Behind this panel lies the carrier's battery, so it comes off often; it also carries the controls. We need 100 a year and can't afford an injection mould.

Measure from the centre line, the drive axle and the floor. The panel closes an opening in the hood that is 297 mm wide at 67 mm height and 342 mm at its top, 429.5 mm. It continues the hood's domed, inward-leaning surface, which bulges to about 293 mm behind the axle at control height.

At the top, M4 tabs wait at ±125 mm, height 412. At the foot, two hooks at ±30 mm will be bonded inside the panel; their bonding faces lean 36° from upright, just above 105 mm height.

The controls sit on a flat strip, 234 × 38 mm, centred at 337 mm height: 22 mm devices at −99 and 87 mm, and six 16 mm ones every 24 mm from −71. The stop button stands 25 mm proud of the panel and must stay inside the bumper, whose bowed face lies 328 mm behind the axle on the centre line and 320 mm at the button.

Devices need a flat seat, and the body is curved. So the formed shell has a flat sunk into it, 274 mm behind the axle and from 295 to 364 mm high. It is 69 mm high, so the 38 mm strip has room above and below, and the stop button ends 299 mm back, 21 mm inside the bumper's face there.

The panel is ABS, 3.5 mm thick, vacuum-formed and then routed along its slanted sides. It is 1 mm smaller than the opening on each side and at the top.

Lower down is a scoop. Its lower ledge leans 36° from upright, which gives the hooks a matching face to bond to. The scoop's edges are rounded, mostly to 10 mm, so the sheet isn't drawn thin over sharp corners. The flat's rim isn't rounded, but it is a blunt crease of about 20°.

The scoop's cut ends at 340 mm height, within the flat. If the scoop's back ran on above the flat, it would cut the panel's top edge: the middle 80 mm or so of that edge would lie up to 2.4 mm inside the hood's surface.

With hooks at the foot, two screws at the top are enough. Their holes are 5.5 mm for M4, which takes up forming tolerance. The device holes are 22.3 and 16.2 mm.

CAD program (CadQuery, mm):

```python
"""Rear panel."""

import math
import cadquery as cq

SKIN_ROWS = [(30, 247, 306, 216, 252, 7), (170, 241, 301, 208, 248, 10), (320, 225, 294, 195, 243, 16), (470, 200, 285, 178, 238, 22)]
CROWN_Z, CROWN_R, BROW_R = 466, 1600, 12
WALL, SEAM = 3.5, 1  # the formed hood and rear panel, and the seam between them
RIM_Z = 67  # the bumper gives way under the covers' rim
SEAM_X, SEAM_Z, SEAM_LEAN = 148, 55, 3.5  # the hood meets the rear panel
PANEL_TOP, PANEL_R = 428.5, 6  # the seam along the rear panel's top
FACET_Y, FACET_LOW, FACET_HIGH = -274, 295, 364  # flat under the control strip
SCOOP_Y, SCOOP_Z, SCOOP_HALF, SCOOP_TOP_HALF, LEDGE_SLOPE, HOLLOW_R = -260, 130, 102, 126, 36, 10
SCOOP_END = 340  # the scoop ends within the flat, clear of the panel's top edge
STRIP_Z = 337
SOCKET_X, STOP_X = -99, 87
DEVICE_XS = [-71 + 24 * k for k in range(6)]  # key, button, two lamps, two buttons
HOLE_16, HOLE_22 = 16.2, 22.3  # IEC 60947-5-1 panel holes
PANEL_SCREW, PANEL_PLAY, COVER_HOLE = (125, 412), 0.05, 5.5  # |x| and z; the formed wall is a little thicker there
FLOOR_Z, FLOOR_T = 37, 8  # underside and thickness of the carrier's floor plate; only edges above it are rounded
FLOOR_TOP = FLOOR_Z + FLOOR_T


def plan(row, inset=0):
    """The body's outline at one row, moved inward by inset."""
    z, half_w, half_l, corner_x, corner_y, corner_r = row
    side_r = ((half_w - corner_x) ** 2 + corner_y**2) / (2 * (half_w - corner_x))
    end_r = ((half_l - corner_y) ** 2 + corner_x**2) / (2 * (half_l - corner_y))
    a, b = side_r - half_w, end_r - half_l
    apart = math.hypot(a, b)
    along = ((side_r - inset) ** 2 - (end_r - inset) ** 2 + apart**2) / (2 * apart)
    across = math.sqrt((side_r - inset) ** 2 - along**2)
    x, y = (along * a + across * b) / apart - a, (across * a - along * b) / apart
    outline = (
        cq.Workplane(origin=(0, 0, z))
        .moveTo(x, -y)
        .threePointArc((half_w - inset, 0), (x, y))
        .threePointArc((0, half_l - inset), (-x, y))
        .threePointArc((inset - half_w, 0), (-x, -y))
        .threePointArc((0, inset - half_l), (x, -y))
        .close()
    )
    face = cq.Face.makeFromWires(outline.val())
    return face.fillet2D(max(corner_r - inset, 2), face.Vertices()).outerWire()


def skin(inset=0):
    """The solid body; with inset = WALL, the room under the covers."""
    crown = cq.Workplane("XZ", origin=(0, 0, CROWN_Z - CROWN_R)).sphere(CROWN_R - inset)
    body = cq.Workplane(obj=cq.Solid.makeLoft([plan(row, inset) for row in SKIN_ROWS])).intersect(crown)
    return body.faces("%SPHERE").edges().fillet(BROW_R - inset)


def crease(solid, edge):
    """Whether the faces meet at an angle there."""
    middle = edge.positionAt(0.5)
    normals = [face.normalAt(middle) for face in solid.Faces() if any(edge.isSame(other) for other in face.Edges())]
    return math.degrees(normals[0].getAngle(normals[-1])) > 5


def hollow(inset, *faces):
    """The room in front of the faces, each given by a point and a normal."""
    room = cq.Workplane(origin=(0, -300, 250)).box(600, 200, 600)
    planes = []
    for point, normal in faces:
        out = cq.Vector(*normal).normalized()
        planes.append(cq.Plane(cq.Vector(*point) - out * inset, normal=out))
    for plane in planes:
        room = room.intersect(cq.Workplane(plane).rect(2000, 2000).extrude(2000))

    def between(edge):
        return sum(abs((edge.Center() - plane.origin).dot(plane.zDir)) < 0.001 for plane in planes) == 2

    return room.edges().filter(between).fillet(HOLLOW_R + inset)


def rear_skin(inset=0):
    """The body with the facet and scoop of its rear face."""
    deep, tall, ledge = SCOOP_Y - FACET_Y, FACET_LOW - SCOOP_Z, math.radians(LEDGE_SLOPE)
    flare = SCOOP_TOP_HALF - SCOOP_HALF - deep
    whole = skin(inset)
    scoop = hollow(
        inset,
        ((0, SCOOP_Y, SCOOP_Z), (0, -tall, -deep)),
        ((0, SCOOP_Y, SCOOP_Z), (0, -math.cos(ledge), math.sin(ledge))),
        *[((k * SCOOP_HALF, SCOOP_Y, SCOOP_Z), (-k * tall, -tall, flare)) for k in (1, -1)],
    )
    facet = hollow(
        inset,
        ((0, FACET_Y, 0), (0, -1, 0)),
        ((0, FACET_Y, FACET_HIGH), (0, -4, -1)),
        ((0, FACET_Y, FACET_LOW), (0, -7, 1)),
    )
    body = whole.cut(scoop)
    solid = body.val()
    body = body.edges().filter(lambda e: e.positionAt(0.5).z > FLOOR_TOP and crease(solid, e)).fillet(HOLLOW_R - inset)
    # above the scoop's end the body is whole; the flat takes away the step
    low = cq.Workplane().box(1000, 1000, SCOOP_END, centered=(True, True, False))
    return body.intersect(low).union(whole.cut(low)).cut(facet)


def panel_screw_planes():
    """On the right and left half of the rear face, square to the wall."""
    room = skin(WALL).val()
    x, z = PANEL_SCREW
    planes = []
    for side in (1, -1):
        line = cq.Edge.makeLine(cq.Vector(side * x, 0, z), cq.Vector(side * x, -400, z))
        end = min(line.intersect(room).Vertices(), key=lambda v: v.Y)
        point = cq.Vector(end.X, end.Y, end.Z)
        normal = min(room.Faces(), key=lambda face: face.distance(end)).normalAt(point)
        planes.append(cq.Plane(point + normal * (WALL + PANEL_PLAY), normal=normal))
    return planes


def rear_outline():
    """Of the rear panel, seen along y."""
    right = [(SEAM_X - SEAM + (z - SEAM_Z) * math.tan(math.radians(SEAM_LEAN)), z) for z in (RIM_Z, PANEL_TOP)]
    return cq.Workplane("XZ").polyline(right + [(-x, z) for x, z in right[::-1]]).close()


def strip_holes():
    return [(SOCKET_X, HOLE_22), *[(x, HOLE_16) for x in DEVICE_XS], (STOP_X, HOLE_22)]


def rear_panel_holes():
    """Places and diameters."""
    strip = [(cq.Plane((x, FACET_Y, STRIP_Z), normal=(0, -1, 0)), d) for x, d in strip_holes()]
    return strip + [(plane, COVER_HOLE) for plane in panel_screw_planes()]


panel = rear_skin().cut(rear_skin(WALL))
panel = panel.intersect(rear_outline().extrude(400).edges("|Y and >Z").fillet(PANEL_R))
for place, d in rear_panel_holes():
    panel = panel.cut(cq.Workplane(place).circle(d / 2).extrude(2.5 * WALL, both=True))

result = panel
```
